Carry the exhaust of a 1.5 litre, 3,000 rpm diesel from its silencer down through a vehicle's belly.

All heights are from the ground, on one vertical line. The silencer ends in a downward sliding socket with a graphite seal: 40.2 bore, mouth at 1,060, 45 deep. A steel bracket from the engine holds the pipe at 776. The belly plate lies at about 430 and has an opening about 70 mm long and 76 mm wide in plan, centred on the line to within a few millimetres. Keep the lowest 250 mm above the ground free.

The pipe rocks with the engine and runs up to 400 K hotter than when it was fitted. Lagging sleeves of 40 bore clamp round it. Outside there is road salt and slush. We need 30 a year.

Socket, bracket and belly opening lie on one line, so the pipe needs no bend. It is a sawn length of 304 stainless tube, 40 × 1.5 mm, which stands both the heat and the salt without a coating.

The 37 mm bore passes the engine's gas at under 90 m/s: 37.5 litres a second of intake air, about 2.5 times as much when hot, through 1,075 mm².

The length is 800 mm, from 1,100 down to 300. The top enters the socket by 40 mm and leaves 5 mm above it. Between bracket and top the pipe grows 324 × 17.5 × 10⁻⁶ × 400 = 2.3 mm, so it never bottoms. The lower part grows freely downward. Its open end stands well below the belly plate, so the gas leaves under the vehicle and not into the engine bay. In the opening it has room on all sides to rock.

CAD program (CadQuery, mm):

```python
"""Exhaust pipe."""

import cadquery as cq

PIPE_D = 40
PIPE_WALL = 1.5
PIPE_Z = (300, 1100)


result = (
    cq.Workplane("XY", origin=(0, 0, PIPE_Z[0]))
    .circle(PIPE_D / 2)
    .circle(PIPE_D / 2 - PIPE_WALL)
    .extrude(PIPE_Z[1] - PIPE_Z[0])
)
```
